- Job: carries dusty air from an elbow into the disposable dust bag of a robot vacuum's dock.
- Datum: the stop inside the elbow's socket. Distances run along the pipe, with the flow.
- Elbow: PVC, socket bore 32.05 mm from 0 to 20 mm; its own air bore before the stop is 27.6 mm.
- Bag chamber: ABS wall and boss from 45 to 60 mm, with a bore that narrows from 32.3 to 32.05 mm; the joint must be airtight.
- Dust bag: its stretchy collar, with a 31 mm hole, sits at 65 to 67 mm and is pushed on and pulled off by hand.
- Room: the open bag allows the end to lie anywhere up to 100 mm.
- Load: the suction of the dock's motor, and the push of changing a bag.
- Environment: dry household dust, hair and grit.
- Number: 200,000 a year.

Every neighbour is a round hole on one line, so a length of extruded PVC pipe does the job. It is sawn to length and chamfered outside at both ends. PVC bonds to the PVC elbow, and a suitable adhesive also seals it in the ABS boss.

The outside is 32 mm, which leaves 0.05 mm in the elbow and at the tight end of the boss, and stretches the bag's 31 mm collar by 1 mm. A wall of 1.8 mm gives a bore of 28.4 mm. That is wider than the elbow's 27.6 mm, so the dirt meets no edge where it enters the pipe.

The length is 78 mm. It fills the elbow's 20 mm socket, crosses the gap and the boss, and stands 11 mm past the collar. That gives the collar something to slide along before it seats.

On an end sawn square the collar couldn't start cleanly: its hole is 31 mm and the pipe 32 mm, so a sharp edge would stand 0.5 mm proud all round and could catch or tear it. The outside of the end therefore has a chamfer 3 mm long at 15 degrees to the axis, free of burrs. It brings the tip to 30.4 mm, which is 0.6 mm less than the hole, and leaves 1.0 mm of wall there. With the same chamfer at both ends, the pipe goes in either way round, and 17 mm of its full diameter are left to bond in the elbow.

The part in build123d (millimetres):

```python
"""Inlet pipe."""

import math
from build123d import *

DRAFT = 0.6
RISER = (0, -42)
RISER_D = 32
CHAMBER_Y = (-228, -120)
LEAD, LEAD_ANGLE = 3, 15  # the chamfer outside each end, over which the bag's collar slides on; free of burrs
SKETCH_PLANES = {"z": Plane.XY, "x": Plane.YZ, "y": Plane.XZ}
AXES = {"x": Vector(1, 0, 0), "y": Vector(0, 1, 0), "z": Vector(0, 0, 1)}


def disc(spot, d):
    return Pos(spot[0], spot[1]) * Face(Wire.make_circle(d / 2))


def laid(outline, level, axis="z"):
    return SKETCH_PLANES[axis].offset(-level if axis == "y" else level).location * outline


def prism(outline, start, end, draft=DRAFT, axis="z"):
    """The outline at start, extruded to end and narrowing on its way by the draft."""
    base, way = laid(outline, start, axis), AXES[axis] * math.copysign(1, end - start)
    solid = Solid.extrude(base, way * abs(end - start))
    if not draft:
        return solid
    return solid.draft([f for f in solid.faces() if abs(f.normal_at().dot(way)) < 0.01], Plane(base.center(), z_dir=way), draft)


def listed(outlines):
    return outlines if isinstance(outlines, list) else [outlines]


def pad(outlines, start, end, draft=DRAFT, axis="z", mode=Mode.ADD):
    add([prism(o, start, end, draft, axis) for o in listed(outlines)], mode=mode)


def chamfered_pipe(outer, wall, length):
    """Both ends have the chamfer, so that it goes in either way round."""
    with BuildPart() as part:
        pad(disc((0, 0), outer), LEAD, length - LEAD, 0)
        pad(disc((0, 0), outer), LEAD, 0, LEAD_ANGLE)
        pad(disc((0, 0), outer), length - LEAD, length, LEAD_ANGLE)
        pad(disc((0, 0), outer - 2 * wall), 0, length, 0, mode=Mode.SUBTRACT)
    return part.part


INLET_Y = (RISER[1] - 18, CHAMBER_Y[1] - 18)
INLET_PIPE = (RISER_D, 1.8, INLET_Y[0] - INLET_Y[1])

result = chamfered_pipe(*INLET_PIPE)
```
